Folding booms carry the ropes of a body-worn winch. The same pivot is wanted at each boom's root, where the boom turns, and at its tip, where only a rope sheave turns.

- The outer faces of the joint are 30 mm apart. At the root the boom's walls are 2.5 mm thick, with 10.05 mm holes.
- Inside them, two fixed arms 6 mm thick have 10 mm holes. At the tip there are only two walls, 8.8 mm thick, with 10 mm holes. In the middle of each joint sits a ball bearing with a 10 mm bore.
- Worst load: 2.0 kN across the axis, passed from the two walls to the two arms.
- The boom is turned by hand a few times a shift; the sheave turns at every lift.
- It must go in from one side, stay in, and come out with hand tools. Any loose piece that keeps it in must be a catalogue item.
- Dust, damp and splashes.
- 400 a year.

Two walls share the 2.0 kN, so each shear plane sees 1.0 kN / 78 mm² = 13 MPa. Strength is easy here; wear and fit decide the rest. I choose 420 stainless, which can be hardened to 48 HRC and still withstands damp after passivating.

The shank is ground to 9.97 mm, so it slides through the 10 mm holes and the bearing without a press. A head 14 mm wide and 2 mm high stops it on one side. On the other, a groove 8 mm in diameter takes a DIN 6799 clip, which comes off with pliers. The groove starts 30.15 mm from the head, so the clip never pinches the joint. Behind it 1.5 mm of full-size shank backs the clip, and then a 0.5 mm chamfer leads the pin in. The head has a centre hole.

The order is turn, harden, grind, passivate.

CAD program (FreeCAD, mm):

```python
"""Boom pin."""

import FreeCAD as App
import Part
from FreeCAD import Vector

TUBE_W = 50
SLIDER_T = 14.5
KNEE_T = 28
ANKLE_CHEEK = 3
CLEVIS_L = 35
BOOM_W = 30


def turned(*profile):
    """Revolves (radius, z) corners about Z."""
    points = [Vector(x, 0, z) for x, z in profile]
    face = Part.Face(Part.makePolygon(points + points[:1]))
    return face.revolve(Vector(0, 0, 0), Vector(0, 0, 1), 360)


CLIP_PLAY, PIN_PLAY, PIN_CENTRE = 0.15, 0.03, 5
CLIPS = {8: (6, 12, 0.7), 10: (8, 16, 1), 12: (9, 18.5, 1.1)}  # DIN 6799 by pin: groove, outside, thickness
PINS = {"Boom pin": (10, BOOM_W), "Swing pin": (10, TUBE_W), "Knee pin": (12, KNEE_T),
        "Short pin": (10, SLIDER_T + ANKLE_CHEEK), "Roll pin": (8, CLEVIS_L)}  # diameter, grip
name = "Boom pin"
stock = 0

d, grip = PINS[name]
groove, _, clip = CLIPS[d]
r, seat = (d - PIN_PLAY) / 2 + stock, -grip - CLIP_PLAY
land = seat - clip - 0.05
pin = turned((0, 2 - PIN_CENTRE / 2), (PIN_CENTRE / 2, 2), (d / 2 + 1.5, 2), (d / 2 + 2, 1.5), (d / 2 + 2, 0), (r, 0), (r, seat), (groove / 2, seat),
             (groove / 2, land), (r, land), (r, land - 1.5), (r - 0.5, land - 2), (0, land - 2))

result = pin
Part.show(result)
```
